Please design the sprocket that links two conveyor chains and drives a shaft. Datums are the axis and the bushing-side face.

- Chains: two single-strand No. 100 (ASME B29.1), pitch 31.75, roller 19.05, inner width 19.05, plates up to 30.2 mm high. 17 teeth per row, rows 50.8 mm apart.
- R1 split taper bushing: bore 101.6 mm at the datum face, narrowing 1:16 on diameter. Keyway 19.05 mm wide, floor 55.6 mm from the axis and parallel to it. Flange 136.5 mm across, jacking on the datum face.
- Three 3/8-16 UNC screws on a 117.5 mm circle, 120° apart, one opposite the keyway, entering 28.6 mm and pulling 20 kN each.

Either chain pulls up to 22 kN, at up to 150 rpm. Teeth must outlast three chains. Dry, dusty hall; oiled chains. Room: 210 mm diameter, 80 mm long, chains and flange not counted. We need 400 a year.

Rolling contact wears the teeth, while the wedged hub must stay tough. C45 allows both: the teeth are induction hardened outside a 144 mm circle and the hub stays soft. At 400 a year forging dies do not pay, so I turn the body from a sawn ring and mill the teeth.

Teeth 17.6 mm wide leave 1.45 mm of side play. Seats of 9.61 mm radius let the 9.525 mm rollers settle. The side bevels start at the pitch line, so new rollers bear on the full width below it. One tooth taking 22 kN bends at about 207 N/mm².

Between the rows, the drum is 136.5 mm across, 1.6 mm below the link plates. The threads are full down to 28.8 mm and stand 3.2 mm from the bore at the wide end. The keyway runs right through for broaching, with 0.5 mm corners to ease the notch. Black oxide, kept oiled, resists rust.

CAD program (FreeCAD, mm):

```python
"""Sprocket. Axis along Z: plain face at z = 0, tapped face on top, keyway toward +X under a tooth."""

import FreeCAD as App
import Part
from FreeCAD import Vector
from math import cos, radians, sin, tan

INCH = 25.4
TEETH = 17
PITCH = 1.25 * INCH
ROLLER_D = 0.75 * INCH
TOOTH_ANGLE = 360 / TEETH
PITCH_R = PITCH / 2 / sin(radians(TOOTH_ANGLE / 2))
SEAT_R = (1.005 * ROLLER_D + 0.003 * INCH) / 2
SEAT_ANGLE = 55 - 60 / TEETH
WORK_R = SEAT_R + 0.8 * ROLLER_D
WORK_ANGLE = 18 - 56 / TEETH
STRAIGHT = 2.2
TOP_R = 12  # tips are eased a little more than the standard's
TOP_ANGLE = 45  # runs out beyond the rim, which leaves a land on each tip
OUTSIDE_D = 188.9
TOOTH_W = 17.6
BEVEL_W = 3.2  # the side bevel is straight, and smaller than the standard's
BEVEL_H = 8
ROW_CENTRES = 2 * INCH
WIDTH = ROW_CENTRES + TOOTH_W
DRUM_D = 136.5
DRUM_FILLET = 2
BORE_D = 4 * INCH  # wide end, at the tapped face
TAPER = 1 / 16  # on the diameter
SMALL_D = BORE_D - TAPER * WIDTH
BORE_CHAMFER = 0.8
KEY_W = 0.75 * INCH
KEY_FLOOR = 55.6  # from the axis
KEY_CORNER = 0.5  # eases the notch in the wedged hub
SCREWS = 3
SCREW_CIRCLE = 117.5
SCREW_D = 3 / 8 * INCH
THREAD_DEPTH = 32  # a 1-3/4 in screw enters 28.6 at most, and the tap's lead takes two pitches
TAP_DRILL_D = 5 / 16 * INCH
DRILL_DEPTH = 38
DRILL_POINT = 140
POINT_H = TAP_DRILL_D / 2 / tan(radians(DRILL_POINT / 2))
COUNTERSINK_D = 10.5

ORIGIN = Vector(0, 0, 0)
Z_AXIS = Vector(0, 0, 1)


def direction(angle):
    """Unit vector in XY at an angle from +X."""
    return Vector(cos(radians(angle)), sin(radians(angle)), 0)


def tangent_arc(start, heading, radius, turn):
    """Arc in XY that leaves start at a heading and turns left, or right if turn is negative."""
    def point(angle):
        return start + direction(heading + angle / 2) * (2 * radius * sin(radians(abs(angle) / 2)))

    return Part.Arc(start, point(turn / 2), point(turn))


def tooth_flank(start):
    """One side of a tooth gap on +X, from the end of the seat out: working curve, straight, topping curve."""
    heading = 90 - SEAT_ANGLE
    work = tangent_arc(start, heading, WORK_R, -WORK_ANGLE)
    heading -= WORK_ANGLE
    straight = Part.LineSegment(work.EndPoint, work.EndPoint + direction(heading) * STRAIGHT)
    top = tangent_arc(straight.EndPoint, heading, TOP_R, TOP_ANGLE)
    return [work, straight, top]


def revolved(points):
    """Solid of revolution about Z from (radius, z) points."""
    outline = [Vector(r, 0, z) for r, z in points]
    face = Part.Face(Part.makePolygon(outline + outline[:1]))
    return face.revolve(ORIGIN, Z_AXIS, 360)


tip_r = OUTSIDE_D / 2
bevel_r = tip_r - BEVEL_H

seat_start = Vector(PITCH_R, 0, 0) - direction(SEAT_ANGLE) * SEAT_R
seat = tangent_arc(seat_start, 90 + SEAT_ANGLE, SEAT_R, -2 * SEAT_ANGLE)
flank = tooth_flank(seat.EndPoint)
flank.append(Part.LineSegment(flank[-1].EndPoint, Vector(tip_r + PITCH, 0, 0)))
side = [curve.toShape() for curve in flank]
other_side = [edge.mirror(ORIGIN, Vector(0, 1, 0)) for edge in reversed(side)]
gap_wire = Part.Wire([seat.toShape()] + side + other_side)
gap = Part.Face(gap_wire).extrude(Vector(0, 0, WIDTH))

# Turned blank: drum with taper bore, and two bevelled rims
bore_slope = Vector((BORE_D - SMALL_D) / 2, 0, WIDTH).normalize() * BORE_CHAMFER
sprocket = revolved([
    (SMALL_D / 2 + BORE_CHAMFER, 0),
    (bevel_r, 0),
    (tip_r, BEVEL_W),
    (tip_r, TOOTH_W - BEVEL_W),
    (bevel_r, TOOTH_W),
    (DRUM_D / 2, TOOTH_W),
    (DRUM_D / 2, ROW_CENTRES),
    (bevel_r, ROW_CENTRES),
    (tip_r, ROW_CENTRES + BEVEL_W),
    (tip_r, WIDTH - BEVEL_W),
    (bevel_r, WIDTH),
    (BORE_D / 2 + BORE_CHAMFER, WIDTH),
    (BORE_D / 2 - bore_slope.x, WIDTH - bore_slope.z),
    (SMALL_D / 2 + bore_slope.x, bore_slope.z),
])
groove = [e for e in sprocket.Edges
          if isinstance(e.Curve, Part.Circle) and abs(e.Curve.Radius - DRUM_D / 2) < 1e-6]
sprocket = sprocket.makeFillet(DRUM_FILLET, groove)
# Turn the seam to where a tooth gap and the keyway remove it from the rims and the bore
sprocket = sprocket.rotated(ORIGIN, Z_AXIS, TOOTH_ANGLE / 3)

# Tooth gaps, in line through both rows
for i in range(TEETH):
    sprocket = sprocket.cut(gap.rotated(ORIGIN, Z_AXIS, (i + 0.5) * TOOTH_ANGLE))

# Keyway
keyway = Part.makeBox(KEY_FLOOR, KEY_W, WIDTH, Vector(0, -KEY_W / 2, 0))
keyway = keyway.makeFillet(KEY_CORNER, [e for e in keyway.Edges if abs(e.Length - WIDTH) < 1e-6])
sprocket = sprocket.cut(keyway)

# Tapped holes, each ending in the drill's point
hole = revolved([
    (0, 0),
    (COUNTERSINK_D / 2, 0),
    (SCREW_D / 2, -(COUNTERSINK_D - SCREW_D) / 2),
    (SCREW_D / 2, -THREAD_DEPTH),
    (TAP_DRILL_D / 2, -THREAD_DEPTH),
    (TAP_DRILL_D / 2, -DRILL_DEPTH),
    (0, -DRILL_DEPTH - POINT_H),
])
hole = hole.translated(Vector(SCREW_CIRCLE / 2, 0, WIDTH))
for i in range(SCREWS):
    sprocket = sprocket.cut(hole.rotated(ORIGIN, Z_AXIS, 180 + i * 360 / SCREWS))

result = sprocket
Part.show(result)
```
